We need the insulation between the coils and the steel in each slot of a motor stator: 360,000 pieces a year.

The core is 60 mm long with twelve slots. Measured from the motor axis, the undersides of the tooth tips lie at 22 mm and the slot floor at radius 34. The teeth are 5 mm wide with parallel flanks, 30° apart. Slot corners have a 0.7 mm radius and the mouth is 2 mm wide. A needle lays the wire through that mouth, so it must stay open until the coils are wound. Then a wedge, glued in over both lips of the liner, shuts it.

The winding runs from a 400 V drive. I want at least 4 mm along any surface from wire to core at the slot's ends, where 5.5 mm is free beyond each core face. Insulation is class F, 155 °C, and gets varnished. Every tenth of a millimetre that you use is lost to copper.

The slot has the same section all along, so the liner is an extruded PEI profile cut to length. PEI stands class F heat, and one die serves the whole volume.

The outside follows the slot exactly. The wall is 0.5 mm, and the inner corners keep a 0.2 mm radius. At the mouth the profile turns in under both tooth tips and stops at the mouth's edges. The steel there is covered, and the whole 2 mm mouth stays open for the needle. Round the edge of a lip it is only 0.5 mm from wire to steel, so the liner relies on the glued wedge to close that way.

The length is 68 mm, so 4 mm stands out at each end of the core. A path from the wire over the end of the wall to the steel is then 4 + 0.5 = 4.5 mm, against the 4 mm asked, and the liner still ends inside the free 5.5 mm.

The part in build123d (millimetres):

```python
"""Slot liner."""

from build123d import *

STACK_L = 60
TEETH = 12
STATOR_D = 74
TOOTH_W = 5
SLOT_IN = 22
SLOT_OUT = 34
SLOT_MOUTH = 2
LINER_T = 0.5
LINER_R = 0.2
LINER_LIP = 2.3
LINER_OUT = 4
TOOTH_STEP, LINER_L = 360 / TEETH, STACK_L + 2 * LINER_OUT


def slot_side(inset=0):
    """Corners of half a slot that is centred on +x: under the tooth's tip, then along its flank into the yoke."""
    flank, tip = TOOTH_W / 2 + inset, SLOT_IN + inset
    corners = [(tip, TOOTH_W / 2 + LINER_LIP), (tip, flank), (STATOR_D / 2, flank)]
    return [tuple(Vector(p).rotate(Axis.Z, -TOOTH_STEP / 2))[:2] for p in corners]


def slot(inset=0):
    side = slot_side(inset)
    with BuildSketch() as shape:
        Polygon(*side, *[(x, -y) for x, y in side[::-1]], align=None)
        Circle(SLOT_OUT - inset, mode=Mode.INTERSECT)
        fillet([v for v in shape.vertices() if abs(v.Y) > SLOT_MOUTH], LINER_R + LINER_T - inset)
    return shape.sketch


with BuildPart() as liner:
    with BuildSketch():
        add(slot())
        add(slot(LINER_T), mode=Mode.SUBTRACT)
        ends = [slot_side()[0], slot_side(LINER_T)[0]]
        Polygon(*ends, *[(x, -y) for x, y in ends[::-1]], align=None, mode=Mode.SUBTRACT)
    extrude(amount=LINER_L)

result = liner.part
```
